When the soft rollers of a robot's cleaning head sink into their pile or wear, a small wheel at each end of the head must stop it before metal scrapes the floor. It should touch only after the head has sunk between 1 and 2 mm.

Its axle is a shoulder screw, 3.98 mm in diameter and 8 mm long between a steel plate and a 7 mm head. With fresh rollers the axle's centre is 10.5 mm above the floor. The nearest fixed piece is 11 mm fore or aft of that centre. One wheel may have to carry the whole head, 70 N, for a moment at 1 m/s, on wet and gritty hard floors that it must not mark. Production takes 3,000 a year.

I take 1.5 mm of sink, the middle of the range. The radius is then 10.5 − 1.5 = 9 mm, so the wheel is 18 mm in diameter and keeps 2 mm from the piece next to it.

Acetal runs on a steel shoulder without grease or a bearing, does not rust and is kind to floors. A plain disc needs no mould: it is turned and parted from bar, then tumbled to take off the burrs.

The 4.1 mm bore gives 0.12 mm of running clearance. At 7.6 mm wide, the wheel has 0.4 mm of end play on the 8 mm shoulder, so tightening the screw cannot clamp it. With the full 70 N on one wheel the bore sees 70 / (3.98 × 7.6) = 2.3 MPa. That is fine for brief contact; lasting contact would wear the bore.

CAD program (build123d, mm):

```python
"""Head wheel."""

from build123d import *

HEAD_WHEEL_D = 18
HEAD_WHEEL_WIDTH = 7.6
HEAD_WHEEL_BORE = 4.1


def turned(*steps, bore=0, edge=0.5):
    """A round piece along z, from (diameter, length) steps, with its ends broken."""
    points, z = [(bore / 2, 0)], 0
    for d, length in steps:
        points += [(d / 2, z), (d / 2, z + length)]
        z += length
    with BuildPart() as piece:
        with BuildSketch(Plane.XZ) as half:
            Polygon(*points, (bore / 2, z), align=None)
            if edge:
                chamfer([v for v in half.vertices() if v.X > bore / 2 + 1e-6 and min(abs(v.Y), abs(v.Y - z)) < 1e-6], edge)
        revolve(axis=Axis.Z)
    return piece.part


with BuildPart() as wheel:
    add(turned((HEAD_WHEEL_D, HEAD_WHEEL_WIDTH), bore=HEAD_WHEEL_BORE, edge=0))

result = wheel.part
```
